- Three of these tie the two uprights of a jib crane's drop frame together, so that they bend as one.
- Datum: the face of the inner upright, 76.2 mm wide.
- The outer upright's face, 63.5 mm wide, is parallel to it at 170.15 mm. Both uprights are square steel tubes with rounded corners.
- Each joint must be rigid and is made for good.
- Load: the worst placed one carries about 12 kN of shear, which bends it into an S. The lowest also passes up to 9.6 kN along its length.
- The frame is painted and stands indoors.
- 2,400 a year, with few welding hours to spare.

With rigid ends, the shear bends the rung most where it meets the uprights: 12 kN × 85 mm is about 1.0 kN m. A 63.5 mm square tube with a 4.8 mm wall has a section modulus near 18,700 mm³, so the stress is about 55 MPa in S355. The margin is left for the welds.

The width equals that of the outer upright. On both uprights the rung's side walls meet the rounded corners, and the weld fills the groove there. Both ends are plain square saw cuts, 170.15 mm apart, which suits the short welding time: no mitre, no fitting by hand.

Welding closes the tube at both ends, and the hot air inside would blow through the last of the bead. A 5 mm hole in the middle of one wall lets it out.

CAD program (FreeCAD, mm):

```python
"""Rung."""

import FreeCAD as App
import Part
from FreeCAD import Vector

CHORD, TUBE = 76.2, 63.5  # 3 in and 2 1/2 in square tube
TUBE_WALL, TUBE_R = 4.8, 9.6
VENT_D = 5  # in each tube that welding closes
INNER_X = 230
OUTER_X = 470
RUNG_X = INNER_X + CHORD / 2
RUNG_L = OUTER_X - TUBE / 2 - RUNG_X
size = TUBE
length = RUNG_L
wall = TUBE_WALL
r = TUBE_R
vent = True


def rounded_bar(side, radius):
    """A square bar along z, centred on the axis, with rounded corners."""
    bar = Part.makeBox(side, side, length, Vector(-side / 2, -side / 2, 0))
    corners = [e for e in bar.Edges if e.BoundBox.ZLength > length / 2]
    return bar.makeFillet(radius, corners)


tube = rounded_bar(size, r).cut(rounded_bar(size - 2 * wall, r - wall))
if vent:
    hole = Part.makeCylinder(
        VENT_D / 2, 2 * wall, Vector(0, size / 2, length / 2), Vector(0, -1, 0)
    )
    tube = tube.cut(hole)

result = tube
Part.show(result)
```
